- Job: hold the inner ends of a quadcopter's four arms down on the bottom plate, and carry the circuit boards.
- Datum: the aircraft's centre, x across, y along.
- Arms: 14 mm wide at the root, on lines from the motors at (±115, ±96.5) inward at 30 degrees to the x axis. They end about 130 mm from the motors and must be gripped from 93 mm inward.
- M3 screws from below at (±28.4, ±46.5) need a thread here. Others at (±16.3, ±39.5) pass through into posts above.
- 2.5 mm locating pins stand at (±22.3, ±43) and (±8.5, ±35).
- Boards: four M3 screws on a 30.5 mm square, rising from this plate. The lower board runs hot and needs air from beneath.
- Load: 25 N of lift at each motor.
- Quantity: 1,000 a year.

Lift at a motor levers the arm against this plate's outer edge: 25 × 130 / 37 = 88 N. The threaded screws stand only 7 mm inside that edge, so a 2 mm plate sees about 85 MPa across their holes, which is enough.

Two millimetres is too thin for good M3 threads, so eight clinch nuts go into 4.2 mm holes, four for the arms and four for the boards. That asks for a plate soft enough to flow round them, hence 6061-T6, routed and anodised.

Four lobes follow the arms. Each is 15 mm wide, half a millimetre past the arm on either side, and the whole plate measures about 74 by 110 mm. The pin holes are 2.6 mm, loose enough for the plate to drop over all eight pins. A window of 19 by 40 mm in the middle opens the board's underside to the air.

CAD program (CadQuery, mm):

```python
"""Clamp plate."""

from math import cos, radians, sin
import cadquery as cq

MOTOR_X, MOTOR_Y = 115, 96.5
ROTORS = {  # side in x, side in y, hand (1 = anticlockwise from above), angle of the first blade
    "front left": (1, -1, -1, 73),
    "front right": (-1, -1, 1, 39),
    "rear right": (-1, 1, -1, 56),
    "rear left": (1, 1, 1, 70),
}
CLAMP_T = 2
M3_HOLE = 3.2
PRESS_NUT_HOLE = 4.2
BELLY, BELLY_WINDOW = 21, (9.5, 20)  # half sizes of the plates under the stack, and of their air window
ARM_SWEEP = 30
NUT_AT, POST_AT, LOBE_AT = 100, 114, 93  # along the arm from the motor: press nut, standoff, end of the plates
DOWEL_D = 2.5
DOWELS_AT = (107, 123)
CLAMP_DOWEL_HOLE = DOWEL_D + 0.1
STACK_PITCH = 30.5


def on_arm(along, across=0):
    """A point of the rear left arm: from its motor toward the root, and across toward the tail."""
    c, s = cos(radians(ARM_SWEEP)), sin(radians(ARM_SWEEP))
    return MOTOR_X - along * c - across * s, MOTOR_Y - along * s + across * c


def four(x, y):
    return [(sx * x, sy * y) for sx, sy, *_ in ROTORS.values()]


NUT_SPOTS, MID_POSTS = four(*on_arm(NUT_AT)), four(*on_arm(POST_AT))
STACK_SPOTS = four(STACK_PITCH / 2, STACK_PITCH / 2)
DOWEL_SPOTS = [spot for along in DOWELS_AT for spot in four(*on_arm(along))]


def rounded(corners):
    """A plate from (x, y, corner radius)."""
    body = cq.Workplane("XY").polyline([c[:2] for c in corners]).close().extrude(CLAMP_T)
    for x, y, r in corners:
        corner = cq.selectors.NearestToPointSelector((x, y, CLAMP_T / 2))
        body = body.edges("|Z").edges(corner).fillet(r)
    return body


def both_sides(half):
    """Corners of the +x half, followed by their mirror images."""
    return half + [(-x, y, r) for x, y, r in reversed(half) if x]


def both_ends(half):
    return half + [(x, -y, r) for x, y, r in reversed(half) if y]


LOBE = [(BELLY, 31, 8), (*on_arm(LOBE_AT, -7.5), 4), (*on_arm(LOBE_AT, 7.5), 4)]  # grips an arm's root

air_window = (
    cq.Workplane("XY")
    .rect(2 * BELLY_WINDOW[0], 2 * BELLY_WINDOW[1])
    .extrude(CLAMP_T)
    .edges("|Z")
    .fillet(4)
)

edge = both_ends((LOBE + [(*on_arm(116, 7.5), 6)])[::-1])[::-1]
plate = (
    rounded(both_sides(edge))
    .cut(air_window)
    .faces(">Z")
    .workplane(origin=(0, 0, 0))
    .pushPoints(MID_POSTS)
    .hole(M3_HOLE)
    .pushPoints(NUT_SPOTS + STACK_SPOTS)
    .hole(PRESS_NUT_HOLE)
    .pushPoints(DOWEL_SPOTS)
    .hole(CLAMP_DOWEL_HOLE)
)

result = plate
```
